- Hides the screws on the front of a robot's wrist, where a flat bracket is bolted to a drive.
- Bracket face: round, 38 mm across, with a 16 mm hole in the middle.
- Screws: four M3 button heads on a 28 mm circle, 5.7 across and 1.65 high.
- Nothing else touches it. It moves with the hand.
- Hands and sleeves brush over it, so it should be low and without sharp edges.
- Staff take it off to reach the screws, with no marks left on the bracket.
- 100 a year, indoors.

This is a disc of 38 mm, the same as the bracket's round end, and 3.5 high. It is printed in PA12 and painted black, as it carries nothing.

A ring-shaped groove in the underside, from radius 10 to 17.2 and 2 deep, takes all four screw heads in any position. It leaves 0.35 above and outside them. A ring was chosen over four pockets because the cap then needs no alignment.

The outer rim and the middle bear on the bracket, and there it is held by tape. A cap with clips would need features in the bracket.

The outer edge is rounded to 1.5. The front is dished by 2 in the middle, so the wall is 1.5 both there and over the groove.

The part in FreeCAD (millimetres):

```python
"""Yoke cap."""

import math
import FreeCAD as App
import Part
from FreeCAD import Vector

flange_d = 36  # output
r = flange_d / 2 + 1
size = 1.5
a = math.radians(45)

start = Vector(r, 0, 3.5 - size)
middle = Vector(r - size + size * math.cos(a), 0, 3.5 - size + size * math.sin(a))
end = Vector(r - size, 0, 3.5)

lower = Part.makePolygon([Vector(0, 0, 0), Vector(10, 0, 0), Vector(10, 0, 2), Vector(r - 1.8, 0, 2), Vector(r - 1.8, 0, 0), Vector(r, 0, 0), start])
corner = Part.Arc(start, middle, end).toShape()
upper = Part.makePolygon([end, Vector(8.5, 0, 3.5), Vector(6.5, 0, 1.5), Vector(0, 0, 1.5), Vector(0, 0, 0)])

outline = Part.Wire(lower.Edges + [corner] + upper.Edges)
result = Part.Face(outline).revolve(Vector(0, 0, 0), Vector(0, 0, 1), 360)
Part.show(result)
```
